- Rear face of a robot's pull-out container: continues the robot's skin, gives the hand a hold, houses the latch.
- Datum: the robot's centre on the floor; x sideways, y rearward, z up.
- ABS tub in front: rear wall of radius 157 at z 67, 156.4 at z 12.
- Robot's opening: x ±90.4 at z 18, narrowing to ±89.8 at its top, z 74. Skin: radius 172 at z 19, leaning in 3.9°.
- Latch plate: y 161–164.1, slides down 3 mm. Shoulders to x ±25 rise through; ears to ±27 must stop with their tops at z 71.55. Its button's underside, z 76.6, must land after 3 mm. Legs at x ±(10–16) reach z 48.
- Latch spring: seat at z 52, up to 4.5 N.
- Mop plate's clips, 10 wide at x ±45: rise at y 157–158.3 and hook rearward to 159.6, over a ledge at z 21.25.
- Full container: 8 N on the hold. 30,000 yearly.

This piece must join an ABS tub, so it is ABS too and can be welded on. Its front edge follows the tub's curved wall.

I pull the mould along y, the way the container slides. Skin, hold and flanges then all draw without a slide. The part is a 2 mm shell, 179 mm wide, with 1.2 mm to the opening on each side at the foot and 0.6 mm at the top.

Three flanges about 2 mm thick serve the latch and the mop. The top one ends at z 73.6, exactly 3 mm under the button. Its notch, x ±25.3, passes the shoulders but holds the ears by 1.7 mm a side. The middle one seats the spring at z 52 and guides the legs in two notches. The bottom one has a notch for each mop clip, ending at y 158.5, so the hooks catch by about 1 mm.

The hold is a pocket 44 by 16 mm and about 9.5 mm deep, room for fingertips, with its own 2 mm wall behind. Drawn along y, it has no lip to hook: the thumb holds the button down while the fingertips press up under the pocket's roof. At a friction of 0.3, the 8 N take 8 / (2 × 0.3) = 13 N of pinch, which a hand gives easily.

The model, in CadQuery:

```python
"""Fascia."""

from math import radians, tan
import cadquery as cq

RADIUS = 172.5
WALL, DRAFT = 2, 0.6
COVE = WALL / 2
THIN_COVE = 0.7
BELLY = 10
SKIRT = 19
DECK = 74
RIM = 80
FLOOR = BELLY + WALL
SKIN_R, LEAN = 172, 3.9  # the side wall at the skirt, and its lean
BAY_X = 89.7
BIN_R = 157
BIN_Z = (FLOOR, 67)
FASCIA_TOP, LATCH_SHELF = 73.6, 52
LATCH_W = 38
LATCH_Y = (161, 164.1)
MOP_CLIP_X = 45


def skin(z):
    """Radius of the side wall at a height."""
    return SKIN_R - (z - SKIRT) * tan(radians(LEAN))


def turned(profile):
    """The solid that a profile of (radius, height) sweeps about the upright axis."""
    return cq.Workplane("XZ").polyline(profile).close().revolve(360, (0, 0), (0, 1))


def cone(inset, z0=0, z1=RIM + 5):
    """All that lies inside the side wall's skin, less an inset."""
    return turned([(0, z0), (skin(z0) - inset, z0), (skin(z1) - inset, z1), (0, z1)])


def fascia_room(z0, z1):
    """A hollow between two flanges, open to the bin; it narrows toward the skin."""
    return (
        cq.Workplane("ZX", origin=(0, front, (z0 + z1) / 2))
        .rect(z1 - z0, 2 * (BAY_X - 2))
        .extrude(back - front, taper=DRAFT)
        .intersect(cone(WALL))
    )


def fascia_grip(y, grow=0):
    """The grip's outline, drawn from the back of the fascia inward to y."""
    outline = cq.Sketch().rect(44 + 2 * grow, 16 + 2 * grow).vertices().fillet(5 + grow)
    return cq.Workplane("XZ", origin=(0, back, 33)).placeSketch(outline).extrude(back - y, taper=DRAFT)


foot, top = BIN_Z
back, front = RADIUS, 120

block = (
    cq.Workplane("XZ", origin=(0, back, (SKIRT + FASCIA_TOP) / 2))
    .rect(2 * (BAY_X - 0.2), FASCIA_TOP - SKIRT + 0.2)
    .extrude(back - front, taper=DRAFT)
)
fascia = cone(0).intersect(block)

# Hollow between three flanges
lower = fascia_room(SKIRT + 1.8, LATCH_SHELF - 1.6)
upper = fascia_room(LATCH_SHELF - 0.45, FASCIA_TOP - 1.6)
fascia = (
    fascia
    .cut(lower.edges("not <Y").fillet(COVE).cut(fascia_grip(159.5, WALL)))
    .cut(upper.edges("not <Y").fillet(COVE))
)
# The corner where the grip's housing meets the side wall
fascia = fascia.edges(
    cq.selectors.BoxSelector((-25, 162, 22), (25, 172, 44), boundingbox=True)
).fillet(THIN_COVE)

# room for the latch's ears
ears = cq.Workplane("XY", origin=(0, RADIUS, DECK - 6)).rect(LATCH_W + 18, RADIUS).extrude(6)
fascia = fascia.cut(upper.intersect(ears))

fascia = fascia.cut(
    turned([
        (0, foot),
        (BIN_R - (top - foot) * tan(radians(DRAFT)), foot),
        (BIN_R, top),
        (BIN_R + 0.1, top),
        (BIN_R + 0.1, RIM),
        (0, RIM),
    ])
)
fascia = fascia.cut(fascia_grip(161.5).faces("<Y").edges().fillet(COVE))

# Notches for the latch and for the mop plate's clips
guide = LATCH_Y[1] + 0.2
latch_notch = (
    cq.Workplane("XY", origin=(0, (150 + guide) / 2, FASCIA_TOP - 3))
    .rect(LATCH_W + 2 * 6.3, guide - 150)
    .extrude(RIM - FASCIA_TOP + 3)
)
shelf_notches = (
    cq.Workplane("XY", origin=(0, (150 + guide) / 2, LATCH_SHELF - 3))
    .pushPoints([(13, 0), (-13, 0)])
    .rect(6.6, guide - 150)
    .extrude(4)
)
clip_notches = (
    cq.Workplane("XY", origin=(0, 150, SKIRT - 1))
    .pushPoints([(MOP_CLIP_X, 0), (-MOP_CLIP_X, 0)])
    .rect(11, 17)
    .extrude(4)
)

result = fascia.cut(latch_notch).cut(shelf_notches).cut(clip_notches)
```
